Ordinary staff open this door, which closes a distribution board 580 mm wide and 1100 mm high to IP42 and must swing at least 170 degrees. From its centre and outer face, three hinge axes lie 282.8 mm right and 10 mm back, at heights of 430, 0 and -430 mm, each with a fixed leaf from the case's lip in the 30 mm below; two latches at 222 mm left and 418 mm up and down have bodies 57.6 mm across with a 31.4 mm lobe centred 17 mm lower, four screws on 54 x 66 mm and 150 N of pull each. The case's sealing lip stands 5.3 mm back and 25 mm in from every edge, to squeeze a 6 mm foam strip on the door by 25 to 40%, its front flange lies 24 mm back, and the bottom edge carries an anti-lift lug; 3,000 a year.

I make the door as a shallow tray of 1.5 mm DC01 steel, laser-cut and folded, with its corners welded and dressed before powder coating. At 3,000 a year a press tool of this size would not pay.

The latches hold the free edge at two points 836 mm apart, and the foam pushes all along it. The edges therefore turn back 20 mm. On edge, that return has 1.5 x 20³ / 12 = 1,000 mm⁴, against 17 mm⁴ for a 60 mm strip of flat sheet. It lies in the gutter outside the lip and ends 4 mm in front of the case's flange.

With 1.5 mm of sheet the lip leaves 3.8 mm for the 6 mm foam, a nominal squeeze of 37%.

Three notches in the right return, 34 mm high and 13.5 mm deep, let the swinging door pass the fixed leaves with 2 mm above and below. The latch openings follow the latch bodies with 0.7 mm to spare.

The part in CadQuery (millimetres):

```python
"""Door."""

import math

import cadquery as cq

W = 580
H = 1100
T, R = 1.5, 1.5  # sheet, inside bend radius
DOOR_D = 20
EDGE_BREAK = 0.3  # the sheet's cut edges are brushed off in the flat, before bending
SEAM = 0.2
LEAF_H = 30
HINGE_Z = (-430, 0, 430)
HINGE_NOTCH = 13.5  # the door's return passes the body leaves
LATCH_X = -222
LATCH_Z = (418, -418)
LOCK_DROP = 17
CUP_R = 26.3
LATCH_SCREWS = (54, 66)
TONGUE = 12
POCKET_R = TONGUE + 1.2  # inside radius of the latch body's lobe, in which the lock's tongue turns
WALL = 2.5
CLEAR = 4
SIDES = (-1, 1)


def folded(plane, width, length):
    """A sheet with both sides bent up; the width is over the outer faces."""
    x, bend = width / 2, R + T
    return (
        cq.Workplane(plane)
        .moveTo(-x, DOOR_D)
        .lineTo(-x, bend)
        .tangentArcPoint((bend, -bend))
        .lineTo(x - bend, 0)
        .tangentArcPoint((bend, bend))
        .lineTo(x, DOOR_D)
        .lineTo(x - T, DOOR_D)
        .lineTo(x - T, bend)
        .tangentArcPoint((-R, -R))
        .lineTo(-x + bend, T)
        .tangentArcPoint((-R, R))
        .lineTo(-x + T, DOOR_D)
        .close()
        .extrude(length)
    )


def cut_edges(sheet, t=T, shortest=4):
    """The edges in which the faces of a sheet meet its cuts, but for the short ones that corner welds cover."""
    cuts = [face for face in sheet.faces().vals() if 2 * face.Area() < t * sum(edge.Length() for edge in face.Edges())]
    edges = [edge for face in cuts for edge in face.Edges() if edge.Length() > shortest]
    return [edge for edge in edges if sum(edge.isSame(other) for other in edges) == 1]


def latch_cutout(x, z, screw_hole):
    cup, pocket = CUP_R + WALL + 0.7, POCKET_R + WALL + 0.7
    # where the cup's circle meets the lock pocket's
    v = (pocket**2 - cup**2 - LOCK_DROP**2) / (2 * LOCK_DROP)
    u = math.sqrt(cup**2 - v**2)
    return (
        cq.Workplane("XZ", origin=(x, 0, z))
        .moveTo(-u, v)
        .threePointArc((0, cup), (u, v))
        .threePointArc((0, -LOCK_DROP - pocket), (-u, v))
        .close()
        .rarray(*LATCH_SCREWS, 2, 2)
        .circle(screw_hole / 2)
        .extrude(-T)
    )


deburred = True

half_h, half_w = H / 2 - R - T, W / 2 - R - T
door = folded(cq.Plane((0, 0, -half_h), (1, 0, 0), (0, 0, 1)), W, 2 * half_h)
door = door.union(folded(cq.Plane((half_w, 0, 0), (0, 0, 1), (-1, 0, 0)), H, 2 * half_w))

for s in SIDES:  # the returns close the corners, which are welded and dressed
    y = (DOOR_D + R + T) / 2
    door = door.union(
        cq.Workplane("XY").box(T, DOOR_D - R - T, H - 2 * (T + SEAM)).translate((s * (W - T) / 2, y, 0))
    )
    door = door.union(cq.Workplane("XY").box(W, DOOR_D - R - T, T).translate((0, y, s * (H - T) / 2)))

if deburred:
    # the ends of the bends, at the lower left corner, which is then mirrored to the others
    bend_ends = [
        edge
        for edge in cut_edges(door)
        if edge.geomType() == "CIRCLE" and edge.Center().x < 0 and edge.Center().z < 0
    ]
    door = door.newObject(bend_ends).chamfer(EDGE_BREAK)
    quarter = cq.Workplane("XY").box(W, 4 * DOOR_D, H).translate((-W / 2, 0, -H / 2))
    door = door.intersect(quarter).mirror("YZ", union=True).mirror("XY", union=True)

for z in HINGE_Z:
    notch = cq.Workplane("XY").box(T, 2 * HINGE_NOTCH, LEAF_H + 4).edges("|X").fillet(1.5)
    door = door.cut(notch.translate(((W - T) / 2, DOOR_D, z - LEAF_H / 2)))

for z in LATCH_Z:
    door = door.cut(latch_cutout(LATCH_X, z, CLEAR))

if deburred:
    # the returns' edges and the latch cutouts; the ends of the bends are done
    edges = [edge for edge in cut_edges(door) if edge.Center().y > R + T or abs(edge.Center().x) < half_w - T]
    door = door.newObject(edges).chamfer(EDGE_BREAK)

result = door
```
